This shaft spins a wafer chuck at 5,000 rpm and carries vacuum (57 to 85 kPa below atmosphere) up to it. Heights are from the floor.

- Chuck: seats at 871; bore 16 H7, 23 deep; O-ring 13 × 1.5 at 879; a 4 mm cross pin in the chuck at 889 takes the drive.
- Slinger: pressed on at 860–869, bore 19.7.
- Bearings 20 × 42 × 12: lower faces at 709 and 837. The lower one is clamped by an M20 × 1 lock nut, 10 high, below it; a spring loads the upper one down.
- Belt pulley: 635–663, bore 19, key 6 × 6 × 20. Belt pull is up to 500 N at 645.
- Seal sleeve: bore 9, 619–635. The vacuum chamber encloses its lower end.

Peak torque is 7.2 N m. Developer (2.38% TMAH) may reach the top. 30 a year.

Everything has to slide on from one end or the other, so the diameters fall both ways from a 25 mm body between the bearings. The body's ends are the bearing shoulders. The lock nut has to pass the pulley seat below its thread. That seat is 18.98 mm, and an M20 × 1 nut may measure only 18.92 mm across its thread crests, 0.06 mm too small. A smaller seat would leave the pulley loose, so I have the nut's crests bored to 19.1 mm before assembly, which the thread's tolerance allows.

I turn the shaft from 316, which tolerates developer, and gun-drill it 5 mm for the vacuum. Bearing seats, sleeve seat and nose are ground, with reliefs beside them.

The worst section is the 18.4 mm thread relief just under the lower bearing. The belt gives 500 × 64.5 = 32 N m there, or 53 MPa. This stress reverses at every turn, so fatigue decides, not the steel's yield of about 200 MPa. Sharp corners in the reliefs at this bearing could start a crack, so I give them 0.5 mm radii. The notch then raises the stress about 2.2 times, to 117 MPa, against the 160 MPa or so that turned 316 bears without end.

The 16 mm nose has an O-ring groove and, across its top, an open slot 4.1 mm wide and 7 mm deep. The chuck drops on with its pin in the slot and lifts off by hand. The pin would cover much of a 5 mm hole, so the bore opens to 9 mm round it. The finished shaft is balanced.

CAD program (CadQuery, mm):

```python
"""Spindle shaft. Hollow, for the vacuum; z is the height over the floor."""

import cadquery as cq

K6 = 0.01  # tight seats on shafts
SPIN_BEARING = (20, 42, 12)
SPIN_BEARING_Z = (709, 837)
SHAFT_BODY_D, SHAFT_NECK_D, SHAFT_NOSE, SHAFT_TAIL_D, SHAFT_BORE, SHAFT_END = 25, 19.8, (16, 22), 9, 5, 618
SHAFT_THREAD_Z, UNDERCUT, SLIDING = (696, 707), (0.6, 2), 0.02
RELIEF_R = 0.5  # in the corners of the reliefs at the lower bearing, against fatigue
NOSE_MOUTH, NOSE_GROOVE = (9, 8), (13.6, 2)  # lets the vacuum past the chuck's pin; for an O-ring 13 x 1.5
CHUCK_SEAT = 871
DRIVE_SLOT = (4.1, 7)
NOSE_RING_Z = 879
SERVO_SHAFT = (19, 35)
PULLEY_TOP, PULLEY_L, KEY, KEYSEAT = 663, 28, (6, 20), 3.5


def drilled(d, depth):
    """A blind hole that ends in the drill's point, entering against the z axis."""
    return turned((0, 0), (0, -depth - 0.3 * d), (d, -depth), (d, 0))


def turned(*profile):
    """Revolves (diameter, z) about z."""
    points = [(d / 2, z) for d, z in profile]
    return cq.Workplane("XZ").polyline(points).close().revolve(360, (0, 0, 0), (0, 1, 0))


def undercut(d, z0, z1):
    """The floor of the relief beside a ground seat."""
    return (d - UNDERCUT[0], z0), (d - UNDERCUT[0], z1)


(d, _, wide), (lower, upper), (thread_start, thread_end), relief = SPIN_BEARING, SPIN_BEARING_Z, SHAFT_THREAD_Z, UNDERCUT[1]
seat, sleeve, root, pulley, nose = d + K6, SHAFT_TAIL_D + K6, d - 1.6, SERVO_SHAFT[0] - SLIDING, SHAFT_NOSE[0] - SLIDING
top, shoulder, tail = CHUCK_SEAT + SHAFT_NOSE[1], lower + wide, PULLEY_TOP - PULLEY_L

shaft = turned(
    (SHAFT_BORE, SHAFT_END), (SHAFT_TAIL_D - 1, SHAFT_END), (sleeve, SHAFT_END + 1), (sleeve, tail - relief), *undercut(SHAFT_TAIL_D, tail - relief, tail),  # the seal's sleeve
    (pulley - 1, tail), (pulley, tail + 0.5), (pulley, thread_start - 4), (root, thread_start - 4),  # pulley; the lock nut passes over, its crests bored to 19.1
    (root, thread_start), (d, thread_start), (d, lower),  # lock nut
    (seat, lower), (seat, shoulder - relief / 2), (SHAFT_BODY_D, shoulder - relief / 2),  # lower bearing; its reliefs are cut below
    (SHAFT_BODY_D, upper), *undercut(d, upper, upper + relief), (seat, upper + relief), (seat, upper + wide), (SHAFT_NECK_D, upper + wide + 1),  # upper bearing
    (SHAFT_NECK_D, CHUCK_SEAT), *undercut(SHAFT_NOSE[0], CHUCK_SEAT, CHUCK_SEAT + relief), (nose, CHUCK_SEAT + relief), (nose, top - 1.5), (nose - 1.5, top), (SHAFT_BORE, top),
)

# reliefs on both sides of the lower bearing's seat; the upper one also faces the shoulder
for floor_d, start, end in ((root, thread_end, lower + 0.5), (d - UNDERCUT[0], shoulder - relief, shoulder)):
    ring = turned((floor_d, start), (SHAFT_BODY_D + 5, start), (SHAFT_BODY_D + 5, end), (floor_d, end))
    shaft = shaft.cut(ring.edges("%CIRCLE").fillet(RELIEF_R))

groove = turned((NOSE_GROOVE[0], 0), (d, 0), (d, NOSE_GROOVE[1]), NOSE_GROOVE)
shaft = shaft.cut(groove.translate((0, 0, NOSE_RING_Z - NOSE_GROOVE[1] / 2)))
shaft = shaft.cut(drilled(*NOSE_MOUTH).translate((0, 0, top)))

# drives the chuck's pin
drive_slot = cq.Workplane("XY", origin=(0, 0, top - DRIVE_SLOT[1])).rect(d, DRIVE_SLOT[0]).extrude(DRIVE_SLOT[1])
shaft = shaft.cut(drive_slot)

# DIN 6885 keyseat
floor = SERVO_SHAFT[0] / 2 - KEYSEAT
keyseat = (
    cq.Workplane("YZ", origin=(floor, 0, PULLEY_TOP - PULLEY_L / 2))
    .slot2D(KEY[1], KEY[0], 90)
    .extrude(d - floor)
)
shaft = shaft.cut(keyseat)

result = shaft
```
